Behind the tail cover of an indoor robot, one part holds what people operate there and braces the frame. Datum: floor under the robot's middle; x to the robot's left, y to the rear, z up.

- Its front face lies at y 230 on two rear posts (x ±217 to ±237; M4 at x ±227, z 120, 190) and two side frames (M4 at x ±103, z 52, 158).
- A battery, 160 wide and reaching z 173, passes through from behind; its hatch takes M4 at x ±103, z 76, 134.
- Brake release knobs, 22 mm barrels: x ±190, z 160.
- Control plate 11 mm behind: M4 at x ±98, z 194, 216 and x ±53, z 205. Its 22 mm barrels at x ±75, ±120 and 11 mm bosses at x ±21, z 205, come through.
- Sensors, 19 mm: x ±160, z 130.
- Speaker: x 170, z 205; M3 at x 144, 196.
- Two upright antennas, 6.3 mm thread, 60 mm tall, at x ±203, y 210. This part's metal ends at z 234; the posts beside them rise to z 290, an aluminium gutter ends ahead of them at y 197, z 276 to 292, and an aluminium deck lies above at z 310.
- 100 a year.

Posts and side frames all end in one plane, so a single flat sheet across them braces the tail against racking. I take 3 mm 5052, laser cut, with one bend, powder coated. The 6.5 mm antenna holes are masked: powder, up to 0.1 mm a side, could take up their 0.2 mm of play.

The sheet is 468 mm wide, to reach the posts, and starts at z 32, 1 mm above the base plate. The battery's opening is 170 mm wide and reaches z 175. It is open at the bottom, so the pack slides in on the base plate without a step.

At z 234 the sheet bends forward into a roof 34 mm deep. It stiffens the free top edge and gives the antennas a level seat, with their whole length above this panel. They still have metal near them: a post 14 mm beside each one's axis, the gutter 13 mm ahead of its top, and the deck 16 mm above its tip, shade it outward, forward and upward. The roof is 426 mm wide and fits between the posts.

The knobs clamp in 22.3 mm holes. The control plate's barrels only pass through, so theirs are 24 mm. The speaker sounds through 19 holes of 4 mm.

The part in build123d (millimetres):

```python
"""Service panel. A bulkhead that ties the rear posts to the side frames, and carries the control plate, the brakes' release knobs, speaker and antennas behind the tail."""

from build123d import *

HALF = 240
WALL = 3  # plastic covers
SEAM_GAP = 1
SONAR_Z = 130
BASE_Z, BASE_T = 23, 8
BAR = 20
POST_L = 30
POST_Y = (-108, 215)
FRAME_T, FRAME_R = 3, 4
RELEASE_AT = (190, 160)
BATTERY, BATTERY_PLAY = (160, 190, 142), 2
HATCH_SCREW_X, HATCH_SCREW_Z, FRAME_TIE_Z = 103, (76, 134), (52, 158)
REAR_SONAR_X, REAR_SONAR_HOLE = 160, 24
SERVICE_HALF, SERVICE_TOP, SERVICE_ROOF, ROOF_HALF = 234, 234, 34, 213
SERVICE_SCREW_Z = (120, 190)
PANEL_HOLE = 22.3
PANEL_PARTS = {"start": 75, "main": -75, "data": -120, "charge": 120}
CONTROLS_Z = 205
BARREL_ROOM = 24
CONTROL_SCREW, CONTROL_PROP_X = (98, 11), 53
SPEAKER_X, SPEAKER_SCREW = 170, 26
DOCK_POLE = 21
DOCK_BOSS = 11
ANTENNA_X, ANTENNA_Y, ANTENNA_HOLE = 203, 210, 6.5
CLEAR = {3: 3.4, 4: 4.5, 5: 5.5, 6: 6.6, 8: 9}
Y = Vector(0, 1, 0)
Z = Vector(0, 0, 1)
SIDES = (1, -1)
BASE_TOP = BASE_Z + BASE_T
INSIDE = HALF - WALL
POST_X = INSIDE - BAR / 2
RAIL_REAR = POST_Y[1] + POST_L / 2
FRAME_X = BATTERY[0] / 2 + BATTERY_PLAY
SERVICE_Y = RAIL_REAR + FRAME_T


def four(dx, dy, x=0, y=0):
    """The corners of a rectangular pattern about x, y."""
    return [(x + s * dx, y + t * dy) for s in SIDES for t in SIDES]


def pair(dx, ys):
    """Points on both sides of the centre line, the left ones first."""
    return [(s * dx, y) for s in SIDES for y in ys]


HATCH_SCREWS, FRAME_TIES = pair(HATCH_SCREW_X, HATCH_SCREW_Z), pair(HATCH_SCREW_X, FRAME_TIE_Z)
SERVICE_SCREWS = pair(POST_X, SERVICE_SCREW_Z) + FRAME_TIES
CONTROL_SCREWS = four(*CONTROL_SCREW, y=CONTROLS_Z) + pair(CONTROL_PROP_X, [CONTROLS_Z])
CONTROLS, RELEASES = [(x, CONTROLS_Z) for x in PANEL_PARTS.values()], pair(RELEASE_AT[0], RELEASE_AT[1:])
SPEAKER_SCREWS = [(SPEAKER_X + t * SPEAKER_SCREW, CONTROLS_Z) for t in SIDES]


def folded(t, r, *path):
    """The section of a sheet t thick that is bent at the inner radius r along the middle line path."""
    with BuildSketch() as section:
        with BuildLine():
            FilletPolyline(*path, radius=r + t / 2)
        trace(line_width=t)
    return section.sketch


def flange(a, b, out, up, t, r, height):
    """A square flange whose outer corner runs from a to b: the sheet arrives along out and is bent toward up."""
    a, b = Vector(a), Vector(b)
    section = Plane(a, x_dir=out, z_dir=out.cross(up)) * folded(t, r, (-r - t - 1, t / 2), (-t / 2, t / 2), (-t / 2, height))
    with BuildPart() as lip:
        extrude(section, (b - a).length, dir=(b - a).normalized())
    return lip.part


flat, low = FRAME_T + FRAME_R, BASE_TOP + SEAM_GAP
with BuildPart() as panel:
    with BuildSketch(Plane.XZ.offset(-SERVICE_Y)):
        with Locations((0, low)):
            Rectangle(2 * SERVICE_HALF, SERVICE_TOP - flat - FRAME_T - low, align=(Align.CENTER, Align.MIN))
            Rectangle(2 * ROOF_HALF, SERVICE_TOP - flat - low, align=(Align.CENTER, Align.MIN))
        RectangleRounded(2 * (FRAME_X + FRAME_T), 2 * (BASE_TOP + BATTERY[2] + BATTERY_PLAY), 3, mode=Mode.SUBTRACT)
        holes = ((CONTROLS, BARREL_ROOM), (RELEASES, PANEL_HOLE), (pair(REAR_SONAR_X, [SONAR_Z]), REAR_SONAR_HOLE), (pair(DOCK_POLE, [CONTROLS_Z]), DOCK_BOSS + 2),
                 (SERVICE_SCREWS + HATCH_SCREWS + CONTROL_SCREWS, CLEAR[4]), (SPEAKER_SCREWS, CLEAR[3]))
        for places, d in holes:
            with Locations(places):
                Circle(d / 2, mode=Mode.SUBTRACT)
        with Locations((SPEAKER_X, CONTROLS_Z)):
            for radius, count in ((0, 1), (7, 6), (14, 12)):
                with PolarLocations(radius, count):
                    Circle(2, mode=Mode.SUBTRACT)
    extrude(amount=FRAME_T)
    add(flange((-ROOF_HALF, SERVICE_Y, SERVICE_TOP), (ROOF_HALF, SERVICE_Y, SERVICE_TOP), Z, -Y, FRAME_T, FRAME_R, SERVICE_ROOF))
    with Locations(pair(ANTENNA_X, [ANTENNA_Y])):
        Hole(ANTENNA_HOLE / 2)

result = panel.part
```
